Two dial gauges on a coating die read its height over a moving aluminium table to 5 µm, and each needs a hard spot on which it is zeroed, with the table at up to 160 °C. The spots lie in the two corners of the table's leading end, in recesses 4 mm deep that reach 18.2 mm in from both edges, with 3.5 mm inner corners; an M3 screw comes up from below, 9 mm from both edges, and the gauge's tip, 4 mm across and pressed down with 1.5 N, runs 13 mm from the side edge. When the table has passed out from under the gauges, their tips hang up to 3 mm below its top, and they must climb back by themselves as it returns. We build 60 machines a year, so 120 pieces.

The pad must be level with the table when hot, and must lift a hanging tip without catching it. It is milled from aluminium 6061, like the table. A steel pad 4 mm thick would grow less, by 4 x (23.6 - 12) x 10⁻⁶ x 140 = 0.0065 mm, which is more than the 5 µm that the gauges have to show.

It is 18 mm square and 4 mm thick, so it fills the recess flush with 0.2 mm of play. Toward the table's end the top slopes down by 3.2 mm over 7 mm. The tip hangs 3 mm low at most, so it meets the slope and not the end face. At about 25°, and with a friction coefficient of 0.2, the side force on the plunger is only 1.5 x (0.46 + 0.2) / (1 - 0.2 x 0.46) = 1.1 N. Behind the slope, 11 mm stay flat for zeroing.

The M3 thread is in the middle, 4 mm beside the tip's track, so the tip clears the hole by 0.5 mm. The slope runs the full width, so one piece fits both corners. Hard anodising resists the sliding tip.

The model, in CadQuery:

```python
"""Zero pad."""

import cadquery as cq

INLAY_R = 3.5
PAD, PAD_T, PAD_RAMP = 18, 4, (7, 3.2)  # the gauges are zeroed on these pads, and ride up their ramps

run, drop = PAD_RAMP
ramp = (
    cq.Workplane("XZ")
    .polyline([(PAD / 2 - run, PAD_T), (PAD / 2, PAD_T - drop), (PAD / 2, PAD_T)])
    .close()
    .extrude(PAD, both=True)
)
pad = (
    cq.Workplane("XY")
    .box(PAD, PAD, PAD_T, centered=(True, True, False))
    .edges("|Z")
    .fillet(INLAY_R)
    .cut(ramp)
    .faces("<Z")
    .workplane(origin=(0, 0, 0))
    .hole(3)  # M3, beside the gauge's track
)

result = pad
```
